In the rotor motor of a spraying drone, two 6004 ball bearings (42 mm outside, 12 mm wide) sit in one plain 42 mm bore. Their facing sides must stay 15 mm apart, and the lower bearing must stand 15 mm above the flat surface that the motor is bolted to; one ring fills each gap. The rings touch only the bearings' outer races, whose lands begin at about 37 mm diameter, and clear rotating parts of 25 mm, among them a second 15 mm long ring, on which the two inner races are clamped. Peak rotor thrust of 550 N passes from one outer race to the other. Each aircraft takes eight, so 3,200 are needed a year.

Both gaps are 15 mm, so a single ring serves in both places and cannot be mixed up.

The bore is 37 mm, which keeps the ring off the bearing seals and 6 mm clear of the rotating parts. The outside is 41.8 mm, so it slides into the 42 mm bore without scraping. That leaves a 2.4 mm wall. With the outer edges chamfered by 0.3 mm, the end face is 258 mm², and 550 N presses on it with about 2 MPa. Strength therefore decides nothing, and 6061-T6 keeps the ring light and matches the growth of an aluminium housing.

What matters is that the ends are parallel, or the races would tilt, and that the length matches the ring between the inner races. If the two differ by more than the bearings' small axial play, the balls are squeezed even without thrust. Both are therefore held to 15 ± 0.01 mm, so that they differ by 0.02 mm at most. The ring is turned from tube, which wastes little metal, then parted off and faced to length.

The part in build123d (millimetres):

```python
"""Bearing spacer."""

import math
from build123d import *

bearing_d = 42
spacer_h = 15


def sin(degrees):
    return math.sin(math.radians(degrees))


def tan(degrees):
    return math.tan(math.radians(degrees))


def outline(points, plane=Plane.XY):
    """A face through corners (x, y) or (x, y, radius)."""
    spots, ends, edges = [Vector(p[0], p[1]) for p in points], [], []
    for k, here in enumerate(spots):
        back, on = (spots[k - 1] - here).normalized(), (spots[(k + 1) % len(spots)] - here).normalized()
        r, half = points[k][2] if len(points[k]) > 2 else 0, back.get_angle(on) / 2
        ends.append((here + back * r / tan(half), here + (back + on).normalized() * (r / sin(half) - r), here + on * r / tan(half)) if r else (here, None, here))
    for k, (start, middle, end) in enumerate(ends):
        if middle:
            edges.append(Edge.make_three_point_arc(start, middle, end))
        if (ends[(k + 1) % len(ends)][0] - end).length > 1e-6:
            edges.append(Edge.make_line(end, ends[(k + 1) % len(ends)][0]))
    return plane * Face(Wire(edges))


def turned(points, axis=Axis.Z):
    """A solid of revolution through (radius, station)."""
    face = outline(points, Plane.XZ) if axis == Axis.Z else outline([(p[1], p[0], *p[2:]) for p in points])
    return Solid.revolve(face, 360, axis)


spacer_sizes = (37, bearing_d - 0.2)


def spacer_ring(bore, d):
    return turned([(bore / 2, 0), (d / 2 - 0.3, 0), (d / 2, 0.3), (d / 2, spacer_h - 0.3), (d / 2 - 0.3, spacer_h), (bore / 2, spacer_h)])


with BuildPart() as spacer:
    add(spacer_ring(*spacer_sizes))

result = spacer.part
```
